Inside a robot's lifting column, one piece must hold the lift shaft, its motor and the lower end of a board carrier.

Datum: x from the shaft's axis, z up from the column's foot plate, y back from the column's inner web.
- Shaft: z = 38, in two 6001 bearings (12 × 28 × 8 mm). Its belt pulley, 28 mm before y = 0, is pulled upward with up to 300 N.
- Motor: axis at z = 116.3, 60 mm square flange from behind, face at y = 7. Four M4 screws on a 70 mm circle, at 45°, in 5.5 mm flange holes. Its pulley, 20 mm across, is already fitted and passes forward.
- Foot plate: M5 screws from below at x = ±13, y = 16.
- Board carrier: against y = 7, M4 screws at x = −17 and 23, z = 158.
- A bearing cover with a brake: M3 screws at x and z ±14 from the shaft.

The chamber runs from x = −73 to 39 and is 76 mm deep; cover, brake and encoder need 40 mm of that. Yearly need: 100.

Shaft and motor share a belt, so their distance and squareness should come from one piece. I mill it from a block of 6061: a plate 64 × 166 × 6 mm for motor and carrier, with a boss 40 mm wide that makes the foot 26 mm deep.

The bearing seat is bored from behind in one pass, 28 mm wide and 24 mm deep, against a 2 mm lip. That holds both bearings with 8 mm between them, and keeps the boss short enough for the brake.

The belt pulls up well in front of the foot. Tipping about the rear edge, 300 N × 55 mm / 11 mm gives 1.5 kN on the two M5 screws, 750 N each, so their threads go 12 mm or more into the boss.

The motor's opening is a slot 22 mm wide and 3 mm longer than that, so the fitted pulley passes and the motor can shift to tension its belt. The motor's and the carrier's threads go right through the 6 mm plate.

The model, in CadQuery:

```python
"""Lift bracket. The brief's datum lies at x = 17, y = 70, z = 152 here; the axes point the same way."""

import math
import cadquery as cq


def centres(belt, pitch, large, small):
    """Distance between two pulleys of so many teeth under a belt of that length."""
    straight, step = belt - pitch * (large + small) / 2, pitch * (large - small) / math.tau
    return (straight + math.sqrt(straight ** 2 - 8 * step ** 2)) / 4


PITCH = {3: 0.5, 5: 0.8}
CORE = {3: 2.5, 5: 4.2}
LEAD_IN = 0.5
BEARINGS = {"6001": (12, 28, 8)}
DECK_TOP = 125
ADAPTER_T = 19
FOOT_T = 8
COLUMN_Z = (DECK_TOP + ADAPTER_T + FOOT_T, 1035)
LIFT_X = 17
LIFT_STAGE = (72, 18)
LIFT_STAGE_BELT = 300
LIFT_Z = 190
LIFT_MOTOR_Z = LIFT_Z + centres(LIFT_STAGE_BELT, 3, *LIFT_STAGE)
BRACKET_Y, BRACKET_HALF, BRACKET_BOSS, BRACKET_TOP = (71, 77, 97), 32, 20, 318
BRACKET_SCREWS = [(LIFT_X - 13, 86), (LIFT_X + 13, 86)]
LIFT_COVER_SCREWS = [(-14, -14), (-14, 14), (14, -14), (14, 14)]
CARRIER_SCREWS = [(0, 310), (40, 310)]
LIP = 2  # in front of the front bearing
TAKE_UP = 3


def upright(x, y, z):
    """A workplane facing the front, with its origin at the given point."""
    return cq.Workplane("XZ", origin=(x, y, z))


def block(half, y0, y1, top):
    """An upright block on the column's foot, with rounded corners."""
    height = top - COLUMN_Z[0]
    return (
        upright(LIFT_X, y1, COLUMN_Z[0] + height / 2)
        .rect(2 * half, height)
        .extrude(y1 - y0)
        .edges("|Y")
        .fillet(3)
    )


def tapped(m, places, grip):
    """Blind threads for screws that go in by grip, along the normal of the places' workplane."""
    thread = round(grip + 1.6 * PITCH[m], 1)
    drilled = round(thread + 1.7 * PITCH[m], 1)
    tool = (
        cq.Workplane("XZ")
        .polyline([
            (0, 0),
            (m / 2, 0),
            (m / 2, thread),
            (CORE[m] / 2, thread),
            (CORE[m] / 2, drilled),
            (0, drilled + 0.3 * CORE[m]),
        ])
        .close()
        .revolve(360, (0, 0), (0, 1))
        .val()
    )
    return places.eachpoint(lambda loc: tool.moved(loc), useLocalCoordinates=True)


front, back, boss = BRACKET_Y
shaft = upright(LIFT_X, boss, LIFT_Z)
motor = upright(LIFT_X, back, LIFT_MOTOR_Z)

bracket = block(BRACKET_HALF, front, back, BRACKET_TOP).union(
    block(BRACKET_BOSS, back, boss, LIFT_Z + BRACKET_BOSS)
)

# bearing seat, with its lead-in, and the shaft's hole
bracket = (
    bracket
    .cut(shaft.circle(BEARINGS["6001"][1] / 2).extrude(boss - front - LIP))
    .faces(">Y")
    .edges(cq.selectors.RadiusNthSelector(-1))
    .chamfer(LEAD_IN)
    .cut(shaft.circle(23 / 2).extrude(boss - front))
)
bracket = bracket.cut(tapped(3, shaft.pushPoints(LIFT_COVER_SCREWS), 7))

# motor and carrier
bracket = (
    bracket
    .cut(motor.slot2D(TAKE_UP + 22, 22, 90).extrude(back - front))
    .cut(motor.polarArray(35, 45, 360, 4).circle(4 / 2).extrude(back - front))
    .cut(upright(0, back, 0).pushPoints(CARRIER_SCREWS).circle(4 / 2).extrude(back - front))
)

foot = cq.Workplane("XY", origin=(0, 0, COLUMN_Z[0]))
bracket = bracket.cut(tapped(5, foot.pushPoints(BRACKET_SCREWS), 12))

result = bracket
```
